This plate closes the back of a servo motor's body and carries the small rear bearing and the encoder. In mm, z from the motor's mounting face:

- Body ahead of z 75.5: 60 square with grooved corners, bore 55. Cover behind z 80: same outline, bore 42, notched to z 81.6 over the tie screws' heads. Spigots may enter each by 4; both joints are IP67.
- Bearing 26 x 8 at z 72 to 80. It must slide with heat but not creep round, with a wave washer in a gap of 1 behind it. It brings 77 N across.
- Shaft behind it: 8 in diameter.
- Encoder carrier, 38 in diameter, seated at z 83: M2.5 screws at radius 16.5, 115° and 295°; a 1.9 peg, 2 long, at 245°.
- M3 tie screws with 5.5 heads at (16, 26.5) and quarter turns, seated at z 78.3. M2.5 cover screws thread in at (-16, 26.5) and turns.
- A 2 mm dowel, 10 long, held at (12.3, -27.6), clocks both joints.

Volume is 40,000 a year.

Bearing, body, cover and encoder all centre on this piece, so its round seats matter most. It is die-cast in A380 and turned from both sides.

The plate is 4.5 thick with a spigot 4 long each way. Each spigot has a groove for a 1 mm O-ring. The bearing seat is 26.01, H7, so the outer ring slides. A groove in its middle, 1.4 wide, holds an O-ring squeezed 15 %, which stops the ring from turning. The washer bears on a floor at z 81, 2 thick, with a 9 hole for the shaft.

The rear rim is bored to 38.1 and centres the carrier. Behind the front face a ring pocket thins the casting; two bosses take the carrier screws and four ribs stiffen it.

The tie heads sink 1.7 into notches open to the frame's side, cast with 3 degrees of draft; their other 1.3 stands in the cover's notches. Cover screws use the full 4.5 of thread. All eight frame screws stand outside the O-rings, so their through holes cannot leak inward.

CAD program (CadQuery, mm):

```python
"""Rear shield."""

from math import cos, radians, sin, tan
import cadquery as cq

FRAME = 60
GROOVE_ROOT, GROOVE_R, GROOVE_EDGE_R, GROOVE_DRAFT = 20.3, 4.5, 1.2, 2
SHIELD_Z = 75.5
COVER_Z = 80
LOBE_FAR, LOBE_NEAR = 26.5, 16  # tie and cover screws stand beside the grooves, in two pinwheels
NOTCH_R = 3.4
NOTCH_LIP_R = 0.8
NOTCH_FLOOR_Z = 78.3
STOCK, DRAFT, CORE_DRAFT = 0.4, 1.2, 3
FIT, LEAD = 0.03, 0.3  # play of a spigot; lead-in chamfer
REAR_BORE = 55
COVER_BORE = 42
SPIGOT_L = 4
BOSS_Z = 83
GLAND_START = 0.8
GLAND_W = 1.4
GLAND_DEPTH = 0.78
DOWEL_AT = (12.3, -27.6)
DOWEL_D = 2
CLEAR_M3 = 3.4
POINT = 140
MOUTH = 0.15
CARRIER_TAP = (2.5, 0.45, 5.3, 6.1, POINT)
REAR_BEARING = (10, 26, 8, 15.1)
FLOAT_PLAY = 0.01
CREEP_DEPTH = 0.85  # groove in the rear seat: its O-ring, squeezed 15 %, lets the warm bearing slide but not creep round
REAR_BEARING_Z = 72
WAVE_GAP = 1
SEAL_D = 8
CARRIER_D = 38
FOOT_R, FOOT_SCREW_ANGLE, FOOT_PEG_ANGLE, FOOT_PEG_HOLE, FOOT_PEG_H = 16.5, 115, 245, 2, 2
ALIGN_PLAY = 0.1  # at the carrier's pilot and its one peg
QUARTERS = (0, 90, 180, 270)


def slope(angle):
    return tan(radians(angle))


def polar(r, angle):
    return r * cos(radians(angle)), r * sin(radians(angle))


def spun(x, y, angle):
    c, s = polar(1, angle)
    return x * c - y * s, x * s + y * c


TIE_HOLES = [spun(LOBE_NEAR, LOBE_FAR, a) for a in QUARTERS]
COVER_HOLES = [spun(-LOBE_NEAR, LOBE_FAR, a) for a in QUARTERS]
FOOT_SCREWS = [polar(FOOT_R, FOOT_SCREW_ANGLE + a) for a in (0, 180)]
FOOT_PEG = polar(FOOT_R, FOOT_PEG_ANGLE)


def turned(*profile):
    """A solid of revolution about Z through (r, z) points."""
    return cq.Workplane("XZ").polyline(profile).close().revolve(360, (0, 0, 0), (0, 1, 0))


def drafted(sketch, z0, z1, angle):
    """The sketch drawn from z0 to z1, narrowing by the draft angle."""
    return cq.Workplane("XY", origin=(0, 0, z0)).placeSketch(sketch).extrude(z1 - z0, taper=angle)


def rounded(length, width, r):
    return cq.Sketch().rect(length, width).vertices().fillet(r).reset()


def outline(grow=0.0):
    """The frame's section: a square with a groove along each corner for the mounting screws."""
    half, root = FRAME / 2 + grow, GROOVE_ROOT + grow
    lip = root - (half - root) * slope(GROOVE_DRAFT)
    points = [spun(x, y, a) for a in QUARTERS for x, y in ((half, lip), (root, root), (lip, half))]
    return (
        cq.Sketch()
        .polygon(points + points[:1])
        .vertices()
        .filter(lambda v: abs(abs(v.Center().x) - abs(v.Center().y)) < 0.01)
        .fillet(GROOVE_R - grow)
        .reset()
        .vertices()
        .filter(lambda v: max(abs(v.Center().x), abs(v.Center().y)) > half - 0.01)
        .fillet(GROOVE_EDGE_R + grow)
        .reset()
    )


def tie_notch(z0, z1):
    """Room for a tie screw's head, open to the side and to the groove; widest at z0."""
    notch = drafted(rounded(4 * NOTCH_R, 4 * NOTCH_R, NOTCH_R - 0.2), z0, z1, CORE_DRAFT)
    return notch.translate((LOBE_NEAR + NOTCH_R, LOBE_FAR + NOTCH_R, 0))


def notch_lips(part, z):
    """The edges at height z where the tie screws' notches meet the frame's sides."""
    points = [(*spun(LOBE_NEAR - NOTCH_R, FRAME / 2, a), z) for a in QUARTERS]
    return part.newObject([part.edges(cq.selectors.NearestToPointSelector(p)).val() for p in points])


def drilled(d, depth):
    """A blind hole down from z = 0, with the drill's point."""
    return turned((0, 1), (d / 2, 1), (d / 2, -depth), (0, -depth - d / 2 / slope(POINT / 2)))


def tapped(d, pitch, tap_depth, drill_depth, point):
    """A blind tapped hole down from z = 0."""
    core = (d - pitch) / 2
    return turned((0, 1), (d / 2 + MOUTH, 1), (d / 2 + MOUTH, 0), (d / 2, -MOUTH), (d / 2, -tap_depth), (core, -tap_depth), (core, -drill_depth),
                  (0, -drill_depth - core * slope(90 - point / 2)))


def spigot(d, z, way):
    """(r, z) from the root of a spigot for bore d to its end, past the O-ring's groove; way is 1 or -1."""
    r, floor, gland_end = (d - FIT) / 2, d / 2 - GLAND_DEPTH, GLAND_START + GLAND_W
    steps = [(r, 0), (r, GLAND_START), (floor, GLAND_START), (floor, gland_end), (r, gland_end), (r, SPIGOT_L - LEAD), (r - LEAD, SPIGOT_L)]
    return [(radius, z + way * along) for radius, along in steps]


BEYOND = 45  # a radius outside the plate's corners
NOSE_Z = SHIELD_Z - SPIGOT_L
FLOAT_R, WAVE_SEAT_Z = (REAR_BEARING[1] + FLOAT_PLAY) / 2, REAR_BEARING_Z + REAR_BEARING[2] + WAVE_GAP
RIM_Z, PILOT_R, CREEP_Z = COVER_Z + SPIGOT_L, (CARRIER_D + ALIGN_PLAY) / 2, REAR_BEARING_Z + REAR_BEARING[2] / 2
SHIELD_SPIGOT, SHIELD_BOSS = spigot(REAR_BORE, SHIELD_Z, -1), spigot(COVER_BORE, COVER_Z, 1)
SHIELD_BORE = [(FLOAT_R + 0.5, NOSE_Z), (FLOAT_R, NOSE_Z + 0.5), (FLOAT_R, WAVE_SEAT_Z), (SEAL_D / 2 + 0.5, WAVE_SEAT_Z), (SEAL_D / 2 + 0.5, BOSS_Z)]
CARRIER_SEAT = [(PILOT_R, BOSS_Z), (PILOT_R, RIM_Z - LEAD), (PILOT_R + LEAD, RIM_Z)]


def shield_casting():
    nose, front, rear, back, floor = NOSE_Z - STOCK, SHIELD_Z - STOCK, COVER_Z + STOCK, RIM_Z + STOCK, 77.5
    trench = turned((16, nose), (25.2, nose), (24.8, floor), (16.4, floor)).faces(">Z").edges().fillet(1)
    seat = turned((0, nose), (FLOAT_R - 0.3, nose), (FLOAT_R - 0.8, WAVE_SEAT_Z - STOCK), (0, WAVE_SEAT_Z - STOCK)).faces(">Z").edges().fillet(0.8)
    part = (
        drafted(outline(0.05), front, rear, DRAFT)
        .union(turned((0, nose), (REAR_BORE / 2 + 0.3, nose), (REAR_BORE / 2 + 0.5, front), (0, front)))
        .union(turned((0, rear), (COVER_BORE / 2 + 0.5, rear), (COVER_BORE / 2 + 0.3, back), (PILOT_R - 0.3, back), (PILOT_R - 0.5, BOSS_Z + STOCK), (0, BOSS_Z + STOCK)))
        .cut(trench)
        .cut(seat)
    )
    boss = turned((0, nose), (3, nose), (3.4, floor + 0.5), (0, floor + 0.5))
    for x, y in FOOT_SCREWS:  # screw bosses
        part = part.union(boss.translate((x, y, 0)))
    rib = drafted(rounded(10.6, 2.6, 0.6), floor + 0.5, nose, CORE_DRAFT).translate((20.8, 0, 0))
    for a in QUARTERS:  # ribs
        part = part.union(rib.rotate((0, 0, 0), (0, 0, 1), FOOT_SCREW_ANGLE + a))
    notch = tie_notch(rear, NOTCH_FLOOR_Z)
    for a in QUARTERS:
        part = part.cut(notch.rotate((0, 0, 0), (0, 0, 1), a))
    return notch_lips(part, (rear + NOTCH_FLOOR_Z) / 2).fillet(NOTCH_LIP_R)


part = (
    shield_casting()
    .intersect(turned(*SHIELD_BORE, *CARRIER_SEAT, *SHIELD_BOSS[::-1], (BEYOND, COVER_Z), (BEYOND, SHIELD_Z), *SHIELD_SPIGOT))
    .cut(cq.Workplane("XY", origin=(0, 0, CREEP_Z)).circle(REAR_BEARING[1] / 2 + CREEP_DEPTH).extrude(GLAND_W / 2, both=True))
    .cut(cq.Workplane("XY").pushPoints(TIE_HOLES).circle(CLEAR_M3 / 2).extrude(COVER_Z))
    .cut(cq.Workplane("XY").pushPoints(COVER_HOLES).circle(2.5 / 2).extrude(COVER_Z))
)
for x, y in FOOT_SCREWS:
    part = part.cut(tapped(*CARRIER_TAP).translate((x, y, BOSS_Z)))
part = part.cut(drilled(FOOT_PEG_HOLE, FOOT_PEG_H + 0.5).translate((*FOOT_PEG, BOSS_Z)))
part = part.cut(cq.Workplane("XY").pushPoints([DOWEL_AT]).circle(DOWEL_D / 2).extrude(COVER_Z))

result = part
```
